A motor's front ball bearing must be kept in its seat when the shaft is pushed rearward with 98 N, and this part holds its outer ring. Taking the ring's rear face as datum, the ring is solid from 38.4 to 47 mm diameter, with a rubber seal inside that; the plate round it lies 0.15 mm lower and has four M3 threads on a 28 mm radius, 90° apart, a wall of 68.2 mm diameter stands round everything, and the potted winding begins 3.7 mm behind the datum. It works dry at up to about 90 °C, and 20,000 are needed each year.

A flat ring does this job, so it is pierced and blanked from 3 mm DC01 in one stroke, then drilled, countersunk and zinc plated. The 41 mm hole keeps it off the bearing's seal and still laps 3 mm onto the solid ring. The outside is 66 mm, which leaves 1.1 mm to the wall.

Only 0.7 mm remains between its back and the winding, so no screw head may stand proud. The four 3.4 mm holes are countersunk at 90° to 6.72 mm, which takes an M3 head flush. The plate lies 0.15 mm below the bearing, so the retainer touches the ring first and the screws clamp the ring. The 98 N is only about 25 N a screw.

The model, in CadQuery:

```python
"""Bearing retainer. Clamps the front bearing's outer ring; its screws are sunk to keep clear of the winding, and tightened to 0.5 N m"""

import cadquery as cq

RELIEF_D = 41
RETAINER_T, RETAINER_OD, RETAINER_R = 3, 66, 28
SINK_D = 6.72
CLEAR = {3: 3.4}

result = (
    cq.Workplane("XY")
    .circle(RETAINER_OD / 2)
    .circle(RELIEF_D / 2)
    .extrude(RETAINER_T)
    .faces(">Z")
    .workplane(origin=(0, 0, RETAINER_T))
    .polarArray(RETAINER_R, 45, 360, 4)
    .cskHole(CLEAR[3], SINK_D, 90)
)
```
